An operator's hand-held control panel, 300 × 228 mm and 1.6 kg, must hang on two fixed studs and lift off with one hand. Heights are from the panel's lower edge. When it hangs, the studs are at 180 mm, 94 mm to either side of the middle. Each stud has a head of 18 mm and behind it a neck of 10 mm, 3.5 mm long; the head is 2.5 mm thick. The panel's back cover has four M4 clearance holes, 70 mm to either side at 159 and 183 mm, with 3 mm spacers on them. Hands touch the part daily. The operator also presses an emergency stop on the hanging panel. 150 a year.

Two keyholes in a flat plate do the job without a latch. The plate is laser-cut from 2.66 mm steel, which fits the 3.5 mm neck with 0.8 mm to spare. Between it and the panel's cover, the 3 mm spacers leave room for the stud's 2.5 mm head.

Each keyhole has a 21 mm entry for the head and a 10.8 mm slot above it for the neck. The panel goes on and drops 18 mm, so it must be lifted about 17 mm before the heads come free of the entries; a push on the stop button won't unhook it. The slots' upper ends carry the weight.

The plate is 224 × 50 mm. It keeps at least 7 mm of steel round the entries and stays hidden behind the panel. Four M4 threads are tapped in the plate, nearly four turns each, so no nuts are needed. Tumbling takes off the cut edges before powder coating.

The model, in CadQuery:

```python
"""Pendant hanger. Stands off the back of the control panel (the pendant); its keyholes drop over the two fixed studs. y = 0 is the panel's lower edge, z = 0 the plate's face away from the panel"""

import cadquery as cq

BRACKET_T = 2.66
STUD_Z = 672
STUD_PITCH = 188
PENDANT_Z = 492
HANGER_SCREWS = (140, 24)
KEYHOLE_L = 18

STUD_D = 18
STUD_NECK = 10

stud, play = STUD_Z - PENDANT_Z, 0.4
slot_w = STUD_NECK + 2 * play
slot_y = stud - KEYHOLE_L / 2 - play + 0.02

hanger = (
    cq.Workplane("XY", origin=(0, stud - KEYHOLE_L / 2 - 2, 0))
    .rect(STUD_PITCH + 36, KEYHOLE_L + 32)
    .extrude(BRACKET_T)
    .edges("|Z")
    .fillet(6)
)

hanger = (
    hanger.faces(">Z")
    .workplane(origin=(0, slot_y, 0))
    .pushPoints([(-STUD_PITCH / 2, 0), (STUD_PITCH / 2, 0)])
    .slot2D(KEYHOLE_L + slot_w, slot_w, 90)
    .cutThruAll()
    .pushPoints([(-STUD_PITCH / 2, -KEYHOLE_L / 2), (STUD_PITCH / 2, -KEYHOLE_L / 2)])
    .circle(STUD_D / 2 + 1.5)
    .cutThruAll()
)

hanger = (
    hanger.faces(">Z")
    .workplane(origin=(0, stud - KEYHOLE_L / 2, 0))
    .rarray(*HANGER_SCREWS, 2, 2)
    .hole(4)
)

result = hanger
```
